Rollers enter a crossed roller bearing through a ground 10 mm hole, radial in its inner ring. Please design what closes it, 2,000 a year.

Radii are from the ring's axis, heights from the track's middle. The ring runs from radius 26.5 to 35 mm. Its 90° V track for 5 mm rollers on a 70.5 mm circle crosses the hole, with a 1 mm relief down to radius 31.5 mm. The track must carry on across the plug without a bump. One roller can press on it with 830 N at 45°.

A 3 mm dowel, parallel to the ring's axis at radius 29.2 mm, passes through ring and plug and holds it. The plug goes in from the ring's bore and must be turned by hand until the dowel holes line up. The bore must stay clear, as a flexing barrel runs inside it.

The plug is a piece of raceway, so it is made of bearing steel, 100Cr6, and hardened. It is turned from bar, its V, its slot and a dot milled and its pin hole drilled, then ground to 9.995 mm for its 10 mm hole.

Pin hole and V are finished with the plug in its own ring, so they line up. The V is then eased by 0.003 mm: a roller crosses a slight dip, never a step, as long as the plug goes back the same way round. The flat top lies 34.8 mm from the ring's axis, at its middle 0.2 mm under the ring's rim.

The foot is flat, and flush with the bore at its middle. It has a 0.3 mm chamfer and a slot, 1 mm wide and 0.4 mm deep, for a screwdriver to turn the plug onto its pin. But the pin hole lines up half a turn out as well. If the V lies 0.01 mm off the plug's middle, it is then 0.02 mm off the ring's, and one flank, at 45°, stands (0.02 - 0.003) × 0.71 = 0.012 mm proud. So a dot, as wide and deep as the slot, lies 2.5 mm to one side of it. The ring's pin hole opens at only one of its faces, and the plug always goes in with the dot toward that face, for grinding as for good. Before it first leaves its ring, a number is etched on its foot, and the ring's designer is asked for the same one beside it on the bore, to keep the pair together.

The radial part of the load, 830 × 0.71 = 590 N, rests on the pin in two sections: 590 / 14.1 = 42 MPa of shear. Between pin hole and relief 0.8 mm of steel remains.

The part in FreeCAD (millimetres):

```python
"""Filling plug. The piece of raceway that closes the filling hole. Its origin lies on the ring's axis."""

import math
import FreeCAD as App
import Part
from FreeCAD import Vector

EDGE = 0.3
OUTER_BORE = 71
INNER_D = 70
INNER_BORE = 53
ROLLER_D = 5
ROLLER_PRELOAD = 0.004  # the track is ground so much under the rollers; each pair of rings is gauged and gets the grade that holds this
ROLLER_PCD = (OUTER_BORE + INNER_D) / 2
VEE = (ROLLER_D - ROLLER_PRELOAD) / math.sqrt(2)  # from a roller's middle to a corner of its track
RELIEF_W, RELIEF_DEPTH = 1, 0.2  # wheel run-out in the bottom of each V
PLUG_D = 10
PLUG_PLAY, PLUG_UNDER = 0.005, 0.2  # in its ground hole, and how far its top lies under the ring's rim
PLUG_BACK = 0.003  # its V is ground with the ring's, and then eased by so much; the hole's edge is stoned
SLOT_W, SLOT_DEPTH = 1, 0.4  # in its foot, to turn it onto its pin
DOT_AT = 2.5  # a dot, as wide and deep as the slot, lies so far beside it, toward the face where the ring's pin hole opens
PIN_D = 3
PIN_R = 29.2

X = Vector(1, 0, 0)
Z = Vector(0, 0, 1)


def half_section(*corners):
    """Half of a round piece's section, from corners (diameter, z). It lies on the -X side, which keeps the seam out of the plug."""
    points = [Vector(-d / 2, 0, z) for d, z in corners]
    return Part.Face(Part.makePolygon(points + points[:1]))


def track(side, land_d, z):
    """Corners of a V raceway and its relief, with z rising; side is 1 in the outer ring and -1 in the inner."""
    mouth = VEE - side * (land_d - ROLLER_PCD) / 2
    neck, bottom = ROLLER_PCD + side * (2 * VEE - RELIEF_W), ROLLER_PCD + side * 2 * (VEE + RELIEF_DEPTH)
    return [(land_d, z - mouth), (neck, z - RELIEF_W / 2), (bottom, z - RELIEF_W / 2), (bottom, z + RELIEF_W / 2), (neck, z + RELIEF_W / 2), (land_d, z + mouth)]


def plug_track():
    """The inner ring's V as it runs through the filling plug."""
    return [(d - 2 * PLUG_BACK, z) for d, z in track(-1, INNER_D + 1, 0)]


foot = INNER_BORE / 2
plug = Part.makeCylinder((PLUG_D - PLUG_PLAY) / 2, (INNER_D - INNER_BORE) / 2 - PLUG_UNDER, Vector(foot, 0, 0), X)
plug = plug.cut(half_section(*plug_track()).revolve(Vector(0, 0, 0), Z, 360))
plug = plug.makeChamfer(EDGE, [e for e in plug.Edges if e.CenterOfMass.x < foot + EDGE])

pin_hole = Part.makeCylinder(PIN_D / 2, 2 * PLUG_D, Vector(PIN_R, 0, -PLUG_D), Z)
slot = Part.makeBox(SLOT_DEPTH, PLUG_D, SLOT_W, Vector(foot, -PLUG_D / 2, -SLOT_W / 2))
dot = Part.makeCylinder(SLOT_W / 2, SLOT_DEPTH, Vector(foot, 0, -DOT_AT), X)  # shows which way round the V was ground
plug = plug.cut(pin_hole).cut(slot).cut(dot)

result = plug.removeSplitter()
Part.show(result)
```
